On top of a toy tank, team lamps glow through an arched white cover. A transparent outer skin is wanted over it, to give depth and take the knocks. x is forward from the hull's middle, z up from the floor.

- White cover's crown and shoulder (half width, height): at x = −21, crown 68.0, shoulder 12.7 at 64.9; at x = −6, crown 66.5, shoulder 11.0 at 62.9; at x = 24, crown 59.7, shoulder 9.6 at 55.2. Its pointed front ends at x = 24.6, above the gun's housing, whose roof is 14 mm wide at z = 57.1 and 25.8 mm wide at 53.4.
- It has a slot in each shoulder, x = −24.2 to −17.2, from 11 mm off centre outward.
- A cap rises through it as far forward as x = −27, 12 mm wide there, and a button's rim to x = −19.6.
- Hull ribs below reach z = 63.8 from x = −34.6 to −27.9 and from −24.3 to −16.8.
- A sight housing, about 7 mm wide, starts at x = 22.
- 10 N finger push. 100,000 a year.

The skin must be clear and survive knocks, so I choose polycarbonate, injection moulded in a polished cavity. It follows the white cover with a 0.12 mm gap. A finger's push therefore closes the gap and is carried by the cover beneath, or at the pointed front by the gun's housing, 0.1 mm under the edges. A 1.05 mm wall is enough.

The rear is cut out in a V round the cap and the button's rim, which leaves two wings over the shoulders. A tab under each wing drops into the white cover's slot with 0.15 mm of play and places the skin lengthwise while it is glued. A solid tab would be about 2.3 mm thick where it joins the 1.05 mm skin, and would leave a sink in the clear shoulder. Each tab is therefore cored out from below up to the skin's inner face, so that only a 0.6 mm wall is left at its front end and another at its rear end. The lower edge steps over the hull's ribs, and the pointed front is notched for the sight housing.

A middle strip, a border along the rear edge and a patch on each shoulder stand 0.25 mm proud. All edges open downward, so the piece draws straight off its core.

CAD program (build123d, mm):

```python
"""Clear cover."""

import math
from functools import cache
from build123d import *

DRAFT = 0.7  # degrees, on the tabs
BARREL_REAR = -13.6
BARREL_FRONT = 43.6
BARREL_FOOT = 47.2
BARREL_SECTION = [(17.6, BARREL_FOOT), (12.9, 53.4), (7, 57.1)]
BARREL_TOP = BARREL_SECTION[2][1]
ARCH = [(-36, 69.5, 15.3, 66.5, 0.3), (-21, 69.2, 13.6, 65.9, 0.25), (-6, 67.7, 11.9, 63.9, 0.14), (7, 65.3, 11.2, 61.4, 0.25), (17, 62.9, 10.9, 58.3, 0.75), (24, 60.9, 10.3, 56.2, 0.9), (32, 58.2, 9, 53.8, 0.9)]
CLEAR_T = 1.05
ARCH_BASE = 49
COVER_EDGE = [(-62, 62.1), (-46.6, 62.1), (-44.6, 63.9), (-38.1, 63.9), (-36.4, 62.3), (-34.7, 63.9), (-27.8, 63.9), (-26.1, 62.3), (-24.4, 63.9), (-17, 63.9), (-14, 62.7)]
CLEAR_EDGE = [(-6, 61.7), (8.4, 59.9), (12.2, 57.6), (15, 54.9), (16.8, 52.3), (34, 52.3)]
CLEAR_NOSE = [(21.2, 3.1), (30.4, 3.8), (30.8, 4.9), (26, 7.8), (21, 11.4), (17, 15.5)]  # in plan, from the notch for the sight outward
CLIP, SPINE_HALF, SPINE_H = (-24, -17.4, 11.2), 1.6, 0.25  # tabs that key the clear cover in the white one; its middle strip
CLIP_WALL = 0.5  # the tabs' end walls at z = 62; their draft makes them 0.6 at the skin
CLEAR_BORDER = [(-34, 20), (-28.8, 20), (-28.8, 13.2), (-25.6, 9.2), (-17.4, 5.4)]  # raised along its rear edge
CLEAR_STRIP = [(-10, 11.3), (9, 9.5), (9, 18), (-10, 18)]  # raised on each shoulder


def across(half):
    """The outline that is symmetric about its first axis."""
    return [*half, *[(a, -b) for a, b in reversed(half) if b]]


def oblong(x0, x1, y0, y1):
    return [(x0, y0), (x1, y0), (x1, y1), (x0, y1)]


def grown(points, by):
    """The polygon with every side moved outward."""
    sides = [(Vector(*b) - Vector(*a)).normalized() for a, b in zip(points, [*points[1:], points[0]])]
    way = math.copysign(1, sum(a[0] * b[1] - b[0] * a[1] for a, b in zip(points, [*points[1:], points[0]])))
    normals = [Vector(s.Y, -s.X) * way for s in sides]
    moves = [(m + n) * (by / (1 + m.dot(n))) for m, n in zip([normals[-1], *normals], normals)]
    return [(p[0] + m.X, p[1] + m.Y) for p, m in zip(points, moves)]


def loop(points, height, plane=Plane.XY, r=0):
    wire = Wire.make_polygon([(a, b, 0) for a, b in points])
    return plane.offset(height) * (wire.fillet_2d(r, wire.vertices()) if r else wire)


def slope(length, draft=DRAFT):
    return abs(length) * math.tan(math.radians(draft))


def tapered(points, root, tip, plane=Plane.XY, r=0, draft=DRAFT):
    """A drafted prism that has this outline at its tip and grows toward its root."""
    more = slope(tip - root, draft)
    return Solid.make_loft([loop(grown(points, more), root, plane, r and r + more), loop(points, tip, plane, r)], ruled=True)


def slab(profile, half=60):
    """A side profile (x, z) that runs right across the tank."""
    return Solid.extrude(Face(loop(profile, -half, Plane.XZ)), (0, -2 * half, 0))


def both(points):
    """An outline on the left side and its mirror image on the right."""
    return points, [(a, -b) for a, b in points]


def barrel_body(wall=0, rear=BARREL_REAR, front=BARREL_FRONT):
    """The gun's housing: its section, moved in by the wall and run along x; with a wall above 0 it reaches below the foot."""
    flank = Edge.make_three_point_arc(*BARREL_SECTION)
    centre, r = flank.arc_center, flank.radius - wall
    foot, top = BARREL_FOOT - 2 * (wall > 0), BARREL_TOP - wall
    low, middle, high = [(centre.X + math.sqrt(r * r - (z - centre.Y) ** 2), z) for z in (foot, (foot + top) / 2, top)]
    left = Edge.make_three_point_arc(low, middle, high)
    edges = [left, left.mirror(Plane.YZ), *[Edge.make_line(p, (-p[0], p[1])) for p in (low, high)]]
    return Solid.extrude(Plane.YZ.offset(rear) * Face(Wire(edges)), (front - rear, 0, 0))


@cache
def arch(wall=0, rear=ARCH[0][0]):
    """The body under the clear cover's skin, moved in by the wall; it reaches well below the covers' edges."""
    sections = []
    for k, (x, top, y, z, lean) in enumerate(ARCH):
        x, top, y, z = x if k else rear, top - wall * (1 + 0.008 * k), y - wall * (0.85 - 0.3 * lean), z - wall * 0.85
        base = ARCH_BASE - wall
        crown = Edge.make_three_point_arc((-y, z), (0, top), (y, z))
        cut = 1.5 - 0.35 * wall
        start, corner, knee, foot = crown @ (1 - cut / crown.length), Vector(y, z), Vector(y + lean * cut, z - cut), Vector(y + lean * (z - base), base)
        side = [Edge.make_bezier(start, corner, knee), Edge.make_line(knee, foot)]
        edges = [Edge.make_three_point_arc((-start.X, start.Y), (0, top), start), *side, Edge.make_line(foot, (-foot.X, base)), *[e.mirror(Plane.YZ) for e in side[::-1]]]
        sections.append(Plane.YZ.offset(x) * Wire(edges))
    return Solid.make_loft(sections)


def below(edge):
    """All that lies under a cover's lower edge."""
    return slab([(edge[0][0], 40), *edge, (edge[-1][0], 40)])


def before(nose):
    """All that lies ahead of a cover's pointed front, with the notch for the sight's tail."""
    return tapered(across([*nose, (nose[-1][0], 25), (40, 25)]), 70, 45, draft=0)


def clip_walls():
    """The tabs' front and rear ends; between them the tabs are cored out, so that the skin doesn't sink."""
    rear, front, inner = CLIP
    return [tapered(points, 70, 62) for x in (rear, front - CLIP_WALL) for points in both(oblong(x, x + CLIP_WALL, inner, 17))]


with BuildPart() as cover:
    add(arch())
    for plan in (across(CLEAR_BORDER), oblong(-25, 25, -SPINE_HALF, SPINE_HALF), *both(CLEAR_STRIP)):
        add(arch(-SPINE_H) & tapered(plan, 58, 72, draft=0.55))
    add(arch(CLEAR_T).cut(*clip_walls()), mode=Mode.SUBTRACT)
    add(below(COVER_EDGE + CLEAR_EDGE), mode=Mode.SUBTRACT)
    add(barrel_body(-0.1), mode=Mode.SUBTRACT)
    add(before(CLEAR_NOSE), mode=Mode.SUBTRACT)
    add(tapered(across([(-40, 20), (-32.1, 20), (-32.1, 13.1), (-26.8, 7), (-19.5, 4.5)]), 75, 62, draft=3), mode=Mode.SUBTRACT)

result = cover.part
```
